Two of these shafts run side by side through a robot's hollow forearm, each taking one wrist motion from a belt pulley to a pinion; that makes 2,400 a year. Distances are from the rear end. The pulley, 10 mm bore with a 3 mm keyway, sits at 0 to 17 mm, and a 10 × 26 × 8 mm ball bearing follows at 17 to 25. The pinion's sleeve starts at 691 mm, has a 10 mm bore 15.5 mm deep, and is cross-pinned by a 3 mm pin at 699. Its own bearing supports the front end. Torque peaks at 3.3 N m and speed at 1,400 rpm. The tube's wall is 11 mm from the shaft's axis.

Over about 690 mm between bearings, whirling and twist decide the diameter, not strength. A 12 mm steel shaft first whirls at about 3,000 rpm, twice its top speed. At 3.3 N m it winds up by 3.3 × 0.67 / (80 GPa × 2,036 mm⁴) = 0.014 rad, or 0.8°. It also leaves 5 mm to the tube's wall.

Bright C45 bar is already 12 mm, so only the ends are turned. The rear end has a 10.005 mm seat for the bearing and a 9.97 mm length on which the pulley slides, with a keyseat. The step to 12 mm locates the bearing.

The front end is 9.97 mm in diameter and 15 mm long. It slips into the pinion's sleeve until the shoulder meets it, and a 3 mm cross hole takes the pin. Both ends are smaller than the body, so nothing has to pass over the long bar, and no hardening is needed that might bend it.

The model, in CadQuery:

```python
"""Drive shaft, along z. Its rear end lies at z = -123, so a distance from the rear end is z + 123."""

import cadquery as cq

FOREARM = 720
SNUG = 0.01
KEY_DEPTH = {2: (1.2, 1), 3: (1.8, 1.4), 4: (2.5, 1.8), 6: (3.5, 2.8)}  # DIN 6885: in the shaft, in the hub

COUPLING = (-152, -137)
DRIVE_SHAFT = [(9.97, -123, -106), (10 + SNUG / 2, -106, -98), (12, -98, FOREARM + COUPLING[0]), (9.97, FOREARM + COUPLING[0], FOREARM + COUPLING[1])]
CROSS_PIN_Z = -144
PULLEY_KEY = (3, -121, -111)


def turned(outside, edge):
    """A body of steps (diameter, from, to) about z, with its outer corners chamfered."""
    steps = [(d / 2, z) for d, *span in outside for z in span]
    profile = [(0, outside[0][1]), *steps, (0, outside[-1][2])]
    return (
        cq.Workplane("XZ")
        .polyline(profile)
        .close()
        .revolve(360, (0, 0, 0), (0, 1, 0))
        .faces("<Z or >Z")
        .edges()
        .chamfer(edge)
        .edges("%CIRCLE")
        .edges(cq.selectors.RadiusNthSelector(-1))
        .chamfer(edge)
    )


def keyseat(d, key):
    width, z0, z1 = key
    depth = KEY_DEPTH[width][0]
    return (
        cq.Workplane("YZ", origin=(d / 2 - depth, 0, (z0 + z1) / 2))
        .slot2D(z1 - z0, width, 90)
        .extrude(depth + 1)
    )


def make_drive_shaft():
    cross_pin = cq.Workplane("YZ", origin=(0, 0, FOREARM + CROSS_PIN_Z)).circle(3 / 2).extrude(8, both=True)
    return turned(DRIVE_SHAFT, edge=0.3).cut(keyseat(10, PULLEY_KEY)).cut(cross_pin)


result = make_drive_shaft()
```
